A hand-launched foam drone of 0.94 kg lands on its belly in stubble, and the leading edge of its port wing needs protection.

- Datum: the point where the line of the leading edge meets the drone's centreline. X runs outboard along the leading edge, Y square to it and aft.
- The edge is straight from X 45 to X 480 and swept 26.7°. The chord, measured in the flight direction, falls from 265 to 188 mm.
- The section stands 2% of chord above and 1.6% below the chord line at 1.2% of chord, and 4% above and 2.9% below at 5%.
- Inboard, a nose cap laps over the guard. The cap's edge runs from X 71 at Y 0 to X 89 at Y 15, and stands 0.8 mm off the foam. Reach at least 4 mm under it, measured along X.
- Protect the edge out to X 430 or beyond.
- The drone balances on a line across the flight direction, which passes through X 307, Y 10.1. Mark that place above and below, where a fingertip can feel it.
- Scraping and glancing blows, sun, wet grass. It must be cheap to replace.
- 500 a year.

The guard has to spread scrapes over soft foam and add almost no weight, so it is a thin skin wrapped round the edge. I vacuum-form it in ASA, which stands sunlight, to a wall of 0.45 mm. The wing thickens steadily behind its leading edge, so the shell opens aft and lifts off its form. The inside stands 0.02 mm off the foam for contact cement.

Both skins are covered, 16 mm deep inboard and tapering to 7 mm near the tip, where a 9 mm radius leaves no sharp corner to lift. The inboard end is cut on a slant from X 66 at the leading edge, which puts it 5 to 7 mm under the nose cap, measured along X. At 0.47 mm over the foam, cement included, it slides under the cap's 0.8 mm.

At X 307, above and below, a half-round tab of 11 mm radius runs back to Y 20, blended with 5 mm radii, and has a 1.5 mm hole at Y 11. The hole marks the balance line for a fingertip, and lies 0.8 mm aft of it.

CAD program (build123d, mm):

```python
"""Port guard."""

from functools import cache
from math import hypot, radians, tan
from build123d import *

CHORD_Z = 45
LE_Y, LE_SWEEP = 19, 26.7  # leading edge at the centreline, and its sweep
TE_Y, TE_SWEEP = 292, 17
ROOT_X, TIP_X = 40, 429
TE_THICK, TOP_SLOPE, UNDER_SLOPE, FLAT_FROM = 3.2, 4, 4.5, 0.62  # both skins are flat behind 62% of the chord
AEROFOIL = [(0.012, 0.02, 0.016), (0.05, 0.04, 0.029), (0.13, 0.06, 0.038), (0.28, 0.069, 0.043), (0.45, 0.054, 0.042)]
SHELL = 0.45
BOND = 0.02
GUARD_FROM, GUARD_TO, GUARD_WIDTH, GUARD_END_R = (62, 83), 441, (16, 7), 9  # along the leading edge
TAB_AT, TAB_R, TAB_BLEND, DIMPLE_D = (307, 9), 11, 5, 1.5
SLOPE_LE, SLOPE_TE = tan(radians(LE_SWEEP)), tan(radians(TE_SWEEP))


def leading(x):
    return LE_Y + SLOPE_LE * x


def trailing(x):
    return TE_Y + SLOPE_TE * x


def guard_frame(side):
    return Pos(0, LE_Y, CHORD_Z) * Rot(Z=side * LE_SWEEP)


def wing_section(x, z, front, back, up=Vector(0, 0, 1), grow=0.0):
    """The aerofoil with its chord at x, z. up: the way of its upper side, shorter than 1 where it is thinner."""
    chord, share, up = back - front, up.length, up.normalized()
    at = lambda y, h: Vector(x, y, z) + up * h
    rise, fall = share * tan(radians(TOP_SLOPE)), share * tan(radians(UNDER_SLOPE))
    run, edge = (1 - FLAT_FROM) * chord, TE_THICK / 2
    bare = [(back - run, edge + run * rise), *[(front + s * chord, h * chord * share) for s, h, _ in AEROFOIL[::-1]], (front, 0),
            *[(front + s * chord, -d * chord * share) for s, _, d in AEROFOIL], (back - run, -edge - run * fall)]
    points = []
    for (y0, h0), (y, h), (y1, h1) in zip([bare[0], *bare], bare, [*bare[1:], bare[-1]]):
        ny, nh = h1 - h0, y0 - y1
        reach = grow * hypot(ny, nh, ny * SLOPE_LE) / (ny * ny + nh * nh)
        points.append(at(y + ny * reach, h + nh * reach))
    steps = [hypot(s, h) for s, h, _ in AEROFOIL] + [FLAT_FROM]
    ways = [(up * rise - Vector(0, 1, 0)) * chord, (up * fall + Vector(0, 1, 0)) * chord]
    nose = Edge.make_spline(points, ways, parameters=[*(-s for s in steps[::-1]), 0, *steps], scale=False)
    tail = [points[-1], at(back, -edge - grow), at(back, edge + grow), points[0]]
    return Wire([nose, *(Edge.make_line(a, b) for a, b in zip(tail, tail[1:]))])


def panel_section(x, grow=0.0):
    return wing_section(x, CHORD_Z, leading(x), trailing(x), grow=grow)


@cache
def wing_panel(grow=0.0):
    return Solid.make_loft([panel_section(x, grow) for x in (ROOT_X, TIP_X)], ruled=True)


def guard_outline():
    """A guard's trim line in plan: X along the leading edge, Y aft."""
    with BuildSketch() as plan:
        Polygon((GUARD_FROM[0], -4), (GUARD_TO + 4, -4), (GUARD_TO - 9, GUARD_WIDTH[1]), (GUARD_FROM[1], GUARD_WIDTH[0]), align=None)
        fillet(plan.vertices().sort_by(Axis.X)[-2], GUARD_END_R)
        with Locations(TAB_AT):
            Circle(TAB_R)
        fillet([v for v in plan.vertices() if abs(v.X - TAB_AT[0]) < TAB_R + 1 and v.Y > TAB_AT[1]], TAB_BLEND)
    return plan.sketch


side = 1

to_edge = guard_frame(1).inverse()
with BuildPart() as part:
    add(to_edge * wing_panel(BOND + SHELL))
    extrude(guard_outline(), amount=30, both=True, mode=Mode.INTERSECT)
    add(to_edge * wing_panel(BOND), mode=Mode.SUBTRACT)
    with Locations((TAB_AT[0], TAB_AT[1] + 2)):
        Cylinder(DIMPLE_D / 2, 40, mode=Mode.SUBTRACT)
    if side < 0:
        mirror(about=Plane.YZ, mode=Mode.REPLACE)

result = part.part
```
